- Lifts one corner of a 118 g toy quadcopter. Turns anticlockwise seen from above.
- Wanted: 0.5 N of lift at about 5,600 rpm from 5.7 mN·m, and good economy in hover.
- Shaft end: a hexagon 3 mm across flats. Take its lower edge as height 0; it ends at 5.45.
- Screw down the middle: M1.6 x 4 with a 3.2 mm head. The hexagon is tapped 3.5 mm deep.
- The next rotor's axis is 151 mm away, with the same size of propeller.
- Below: a bearing at height -0.05, and a motor cap 10.5 mm from the axis whose top is at -3.15.
- There is no guard. It will hit walls, furniture and fingers.
- 300,000 a year; the owner replaces it.

Hover economy wants the largest disc that fits. A 70 mm radius leaves just over 10 mm to the next propeller. I use two wide blades, 20.8 mm across at 21 mm radius, with the slope easing from about 15° there to 10° near the tip.

With no guard the blade should bend when it hits something, so it is polypropylene, moulded 0.9 mm thick at the crown with rounded tips. Toward the hub it thickens to about 1.7 mm. Each blade's 0.25 N acts some 48 mm out from the hub: 12 N·mm on a root about 7 mm wide and 1.4 thick on average is 5 MPa, far below yield. The lowest edge passes almost 3 mm over the motor cap.

The hub is 8.2 mm across. Its hexagonal socket has 0.06 mm of play and takes the torque, so the screw only holds the propeller down. A 1.2 mm web lies between screw head and shaft, which lets 2.8 mm of thread engage. The mould is gated at the hub so that both blades fill alike and balance.

The model, in CadQuery:

```python
"""Propeller A. The brief's height 0, the lower edge of the shaft's hexagon, is at z = 42.05 here."""

import math
import cadquery as cq

HEX_AF = 3
HEX_Z = (42.05, 47.5)
PROP_HUB_D, PROP_Z, PROP_SEAT = 8.2, (42.6, 52), 48.7
BLADE = [(2.6, 2.6, 47.0, -2.7, 44.4, 0.1), (6, 4.2, 47.4, -5.6, 43.4, 0.4), (10, 5.2, 47.7, -9.8, 42.6, 0.8), (15, 6.4, 47.9, -12.7, 42.2, 1.1), (21, 7.2, 48, -13.6, 42.3, 1.2),
         (29, 7, 48, -12.8, 42.9, 1.1), (39, 6.3, 48, -11.4, 43.7, 1), (50, 5.5, 48, -9.8, 44.6, 0.8), (59, 4.8, 48, -8.5, 45.4, 0.6), (65, 4.3, 48, -7.6, 45.9, 0.5), (71, 3.8, 48, -6.7, 46.4, 0.4)]
PROP_R, BLADE_T, BLADE_EDGE, TIP_R = 70, 0.9, 0.72, 3.6


def lean(height, angle):
    return abs(height) * math.tan(math.radians(angle))


def peg(root, tip, d, draft=0.6):
    """A round core pin, d across at its tip and drafted toward its root."""
    r, wide = d / 2, d / 2 + lean(tip - root, draft)
    return (
        cq.Workplane("XZ")
        .polyline([(0, root), (wide, root), (r, tip), (0, tip)])
        .close()
        .revolve(360, (0, 0, 0), (0, 1, 0))
    )


def hexagon(flats):
    """Corners of a hexagon, flats across its flats, with a corner on +x."""
    r = flats / 2 / math.cos(math.radians(30))
    return [(r * math.cos(math.radians(a)), r * math.sin(math.radians(a))) for a in range(0, 360, 60)]


def blade_line(row, lift=0.0, bulge=0.0):
    """Three points across the blade: leading edge, crown and trailing edge."""
    r, lead, lead_z, trail, trail_z, camber = row
    return [(lead, lead_z + lift), ((lead + trail) / 2, (lead_z + trail_z) / 2 + camber + lift + bulge), (trail, trail_z + lift)]


def blade():
    sections = []
    for row in BLADE:
        swell = (BLADE_T - BLADE_EDGE) / 2 + max(0, 0.5 - row[0] / 50)
        top, under = blade_line(row, BLADE_EDGE / 2, swell), blade_line(row, -BLADE_EDGE / 2, -swell)
        section = (
            cq.Workplane("YZ", origin=(row[0], 0, 0))
            .moveTo(*top[0])
            .threePointArc(top[1], top[2])
            .lineTo(*under[2])
            .threePointArc(under[1], under[0])
            .close()
        )
        sections.append(section.val())
    tip = (
        cq.Workplane("XY", origin=(0, 0, 40))
        .polyline([(0, -20), (54, -20), (PROP_R - 7, -8.2), (PROP_R + 0.3, -6.3), (PROP_R - 0.5, 3.5), (PROP_R - 7, 4.8), (54, 20), (0, 20)])
        .close()
        .extrude(12)
        .edges("|Z")
        .filter(lambda e: e.Center().x > PROP_R - 1)
        .fillet(TIP_R)
    )
    return cq.Workplane(obj=cq.Solid.makeLoft(sections)).intersect(tip)


def make_propeller_a():
    """Turns anticlockwise seen from above."""
    (low, top), r = PROP_Z, PROP_HUB_D / 2
    hub = (
        cq.Workplane("XZ")
        .polyline([(0, low), (r - 0.1, low), (r, 44.3), (r, 47.2), (r - 0.1, 49), (3, top), (0, top)])
        .close()
        .revolve(360, (0, 0, 0), (0, 1, 0))
        .faces(">Z")
        .edges()
        .fillet(0.6)
    )
    wing = blade()
    # for the shaft's hexagon
    flats = HEX_AF + 0.06
    socket = (
        cq.Workplane("XY", origin=(0, 0, HEX_Z[1]))
        .polyline(hexagon(flats))
        .close()
        .workplane(offset=low - HEX_Z[1])
        .polyline(hexagon(flats + 2 * lean(low - HEX_Z[1], 0.6)))
        .close()
        .loft(combine=False)
    )
    return (
        hub.union(wing)
        .union(wing.rotate((0, 0, 0), (0, 0, 1), 180))
        .cut(socket)
        .cut(peg(top + 1, PROP_SEAT, 3.4))
        .cut(peg(top, low, 1.8, 0))
    )


result = make_propeller_a()
```
